Needed: the far-end bearing block for a 10 mm lead screw in a marking head, 20 a year.

Datum: the screw's axis, on the block's inner face, which the travelling carriage touches at the end of its stroke; z points outward. The mounting plate's face is at y −22. It has holes for M4 screws at x ±7 and one for a Ø2.5 × 16 spring pin at x 0, all at z 5. The pin reaches 6.5 mm into the block and sets it in line.

The screw ends in a Ø6 journal with a 696 bearing, 6 × 15 × 5, from z 0.5 to 5.5. The screw's shoulder bears on its inner ring. A hollow M16 × 1 screw, 4.5 long, must press on the outer ring from outside to take out end play.

A side wall stands at z 12.5. At stall the axis pushes with 150 N. Constant shaking.

The block has to hold a small bearing in line and let its end play be set from outside. I mill it from 10 mm aluminium plate in two set-ups and anodise it; 10 mm also stays 2.5 mm off the side wall.

The Ø15 seat goes right through, without a shoulder. None is needed: the hollow screw presses the outer ring inward, and the screw's own shoulder takes the thrust from the inner ring. The M16 × 1 thread is cut 6 deep from outside. The hollow screw fills the last 4.5 mm and ends flush. Nothing in the block locks it, and if it went in dry, the shaking would back it out and bring the end play back. So I fit it with medium threadlocker, on its outer turns only to keep it off the bearing, and set the end play before that cures. The two M4 screws get the same. Hand tools still loosen it when the end play has to be set again.

The block is 28 wide and ends 14 above the axis, with 6 mm of metal round the thread. Its foot has two M4 threads, 8 deep, and a hole of the same depth for the pin.

A stall gives 150 × 22 = 3.3 N m at the foot. With the screws 5 mm from its edge, each takes 330 N, which an M4 bears easily.

CAD program (FreeCAD, mm):

```python
"""Screw support."""

import FreeCAD as App
import Part
from FreeCAD import Vector

UP = Vector(0, 0, 1)
FRONT = Vector(0, -1, 0)
PITCH = {3: 0.5, 4: 0.7, 5: 0.8, 6: 1.0, 8: 1.25, 10: 1.5, 12: 1.75}  # ISO metric coarse
TAP_DRILL = {3: 2.5, 4: 3.3, 5: 4.2, 6: 5.0, 8: 6.8, 10: 8.5, 12: 10.2}
BEARINGS = {608: (8, 22, 7), 696: (6, 15, 5), 3201: (12, 32, 15.9)}
PLATE_T = 10
MOUNT_V = (-22, 71)
MOUNT_PIN = (2.5, 16)
SUPPORT_HALF, SUPPORT_FEET = 14, (-7, 7)
PRESSURE_D = 16
PRESSURE_L = 4.5


def drilled(shape, point, way, d, depth):
    """Drills into a face that looks along way."""
    return shape.cut(Part.makeCylinder(d / 2, depth, point, way * -1))


def tapped(shape, point, way, size, depth):
    """A blind thread; the tap drill goes three pitches deeper."""
    shape = drilled(shape, point, way, size, depth)
    return drilled(shape, point, way, TAP_DRILL[size], depth + 3 * PITCH[size])


MOUNT_PIN_HOLE = (MOUNT_PIN[0], MOUNT_PIN[1] / 2)


def floating_seat(shape, point):
    """Seat of the 696 bearing, with the pressure screw's thread at its mouth."""
    shape = drilled(shape, point, UP, BEARINGS[696][1], PLATE_T)
    return drilled(shape, point, UP, PRESSURE_D, PRESSURE_L + 1.5)  # M16 x 1; the screw goes in with medium threadlocker


support = Part.makeBox(2 * SUPPORT_HALF, SUPPORT_HALF - MOUNT_V[0], PLATE_T, Vector(-SUPPORT_HALF, MOUNT_V[0], 0))
rear_corners = [
    e for e in support.Edges
    if abs(e.CenterOfMass.y - SUPPORT_HALF) < 1e-6 and abs(e.CenterOfMass.z - PLATE_T / 2) < 1e-6
]
support = support.makeFillet(6, rear_corners)
support = floating_seat(support, Vector(0, 0, PLATE_T))
for u in SUPPORT_FEET:
    support = tapped(support, Vector(u, MOUNT_V[0], PLATE_T / 2), FRONT, 4, 8)
support = drilled(support, Vector(0, MOUNT_V[0], PLATE_T / 2), FRONT, *MOUNT_PIN_HOLE)

result = support
Part.show(result)
```
